- Holds a small forward-looking camera above the edge of an aircraft's nose.
- Datum: the lower of two M3 screws, on the inner face of the left side wall; x aft, y inwards, z up.
- The second screw is at z = 22. Both come through the 3 mm wall from outside and reach 5 mm past it.
- The wall's top edge is at z = 43 above the datum, and rises aft at 22°.
- A nose cover lies on that edge. Its opening spans x = −12 to 12 and reaches 15 mm inwards from the wall.
- Camera: 16 g, 22 mm long, 28 mm wide, 26 mm high, with its lens 17 mm further forward. Two M2 screws enter its side at x = 6 and 16, z = 68. Its body spans x = 1 to 23 and z = 55 to 81.
- It needs shade from above.
- Launch at 122 m/s²; sun and dew.
- Quantity: 100 a year.

A 16 g camera pushes back with only 2 N at launch, so handling decides the thickness more than flight does. The bracket is a flat plate, 6 mm thick, with a hood standing out from it. In PETG it prints lying on its back: the hood rises as a plain wall and nothing needs support.

The stem is 16 mm wide where it passes the 24 mm opening in the cover, which leaves room to fit it from above. Higher up it widens to carry the camera.

The wall screws turn in metal inserts melted into 4 mm holes, since they come out whenever the camera is serviced and would soon strip a printed thread. The camera's own screws pass through 2.4 mm holes from behind, above the wall's edge, where a key reaches them.

The hood is 3 mm thick and 36 mm deep. It lies 2 mm above the camera and covers its full width. A hood that ended at x = −9 would cover the camera's body, but the lens reaches forward to x = −16, and its front 7 mm would stand bare to sun and dew. So the hood runs on to x = −20, 4 mm past the lens, and the plate's top reaches as far forward to carry it.

The part in build123d (millimetres):

```python
"""Pilot bracket. x runs aft from the wing's leading edge and z up from the aircraft's belly, so the brief's datum lies at (-291, 0, 64)."""

import math
from functools import cache
from build123d import *

SIDES = (-1, 1)  # forward, aft
PILOT_X, PILOT_SCREWS, PILOT_EYE = -291, (64, 86), (-280, 132)


def block(x0, x1, y0, y1, z0, z1, mode=Mode.ADD):
    with Locations(((x0 + x1) / 2, (y0 + y1) / 2, (z0 + z1) / 2)):
        Box(abs(x1 - x0), abs(y1 - y0), abs(z1 - z0), mode=mode)


def cross_disc(d, y0, y1, at, mode=Mode.ADD):
    """Round bosses or bores along y, at stations and heights."""
    with Locations(*[(x, (y0 + y1) / 2, z) for x, z in at]):
        Cylinder(d / 2, abs(y1 - y0), rotation=(90, 0, 0), mode=mode)


def rounded_line(corners, shift=0.0, closed=False):
    """Straights and arcs through corners (x, y, radius), shifted to the left."""
    spots, count, turns = [Vector(*c[:2]) for c in corners], len(corners), []
    for k, corner in enumerate(corners):
        before = (spots[k] - spots[k - 1] if closed or k else spots[1] - spots[0]).normalized()
        after = (spots[(k + 1) % count] - spots[k]).normalized() if closed or k < count - 1 else before
        left_before, left_after = Vector(-before.Y, before.X), Vector(-after.Y, after.X)
        tip = spots[k] + (left_before + left_after) * (shift / (1 + before.dot(after)))
        if len(corner) < 3:
            turns.append((tip,))
            continue
        angle = math.atan2(before.cross(after).Z, before.dot(after))
        radius = corner[2] - math.copysign(1, angle) * shift
        reach = radius * math.tan(abs(angle) / 2)
        crown = tip + (after - before).normalized() * (radius / math.cos(angle / 2) - radius)
        turns.append((tip - before * reach, crown, tip + after * reach))
    edges = []
    for k, turn in enumerate(turns):
        if len(turn) == 3:
            edges.append(Edge.make_three_point_arc(*turn))
        if closed or k < count - 1:
            edges.append(Edge.make_line(turn[-1], turns[(k + 1) % count][0]))
    return edges


def upward(face):
    return face if face.normal_at().Z > 0 else -face


def outline(corners):
    """The area inside corners (x, y, radius)."""
    return upward(Face(Wire(rounded_line(corners, closed=True))))


@cache
def make_pilot_bracket():
    """Holds the pilot camera under a hood, on the inside of the left wall."""
    x, z = PILOT_EYE
    hood_front = x - 31  # 4 past the lens
    with BuildPart() as part:
        with BuildSketch(Plane.XZ):
            add(outline([(PILOT_X - 8, 54, 4), (PILOT_X + 8, 54, 4), (PILOT_X + 8, 115), (x + 22, 123, 4), (x + 16, z + 18), (hood_front, z + 18), (hood_front, z + 15), (x - 24, 118, 4), (PILOT_X - 8, 112)]))
        extrude(amount=-6)
        block(hood_front, x + 16, 0, 36, z + 15, z + 18)
        cross_disc(4, 0, 6, [(PILOT_X, screw_z) for screw_z in PILOT_SCREWS], Mode.SUBTRACT)
        cross_disc(2.4, 0, 6, [(x + s * 5, z) for s in SIDES], Mode.SUBTRACT)
    return part.part


result = make_pilot_bracket()
```
